Under the output end of a power supply's board, 52 A must pass from one half of a transformer winding to a rectifier transistor, with little heat. Taking the transistor's lead (1.3 mm diameter) as the origin, the winding comes down in two leads of 2 mm diameter at (8.2, -0.7) and (12.2, -0.7), and all three end 2.5 mm below the board. Other conductors begin at x = -3.7 and y = 3.5, and a control lead of 1.3 mm diameter stands at (0, -5.45); keep at least 0.8 mm of air to each. The yearly need is 200,000.

The three leads lie almost in a row, so a plain rectangle joins them by the shortest way: 17.6 x 6.1, stamped from 2 mm copper and tinned for soldering. Leads and bar are soldered together under the board, and 0.5 mm of each lead stays visible below for the joint.

Between the transistor and the nearer winding lead the full section carries 52/12.2 = 4.3 A/mm². Beyond that lead only half the current flows, past a 2.3 hole that leaves 7.6 mm²: 3.4 A/mm². Over 10 mm the loss would be about 0.04 W with direct current; the winding's fast pulses crowd to the surface and raise it several times, which is still little.

The edges keep 1.2 mm from the neighbouring conductors and 1.0 from the control lead. Holes are 0.3 larger than their leads. The smallest, 1.6, is 0.8 of the thickness, about as small as a punch should go in this copper. Corners have a radius of 1.

The model, in OpenSCAD:

```openscad
// Front winding busbar, placed in the power supply's x and y: the transistor's lead is at (-18.9, 146.5). The board lies on the face at z = 2.

$fn = 96;

SINK_X = -21.7;
PAD_T = 0.3;
DEVICE_X = SINK_X + PAD_T;
// x, y, lead diameter, leads that pass through the bar
POWER = [
    [DEVICE_X, 146.5, 1.3, [[2.5, 0]]],           // Q4
    [3.3, 139.5, 2, [[-14, 6.3], [-10, 6.3]]],    // T1
];
BAR_T = 2;
SA = [[-21.4, 142.7], [-3.8, 142.7], [-3.8, 148.8], [-21.4, 148.8]];
CORNER_R = 1;
LEAD_PLAY = 0.3;
eps = 0.01;

// Holes for the power parts' leads.
module board_holes() {
    for (part = POWER, lead = part[3])
        translate([part[0] + lead[0], part[1] + lead[1], -eps])
            cylinder(d = part[2] + LEAD_PLAY, h = BAR_T + 2 * eps);
}

module bar() {
    linear_extrude(BAR_T)
        offset(r = CORNER_R) offset(delta = -CORNER_R)
            polygon(SA);
}

difference() {
    bar();
    board_holes();
}
```
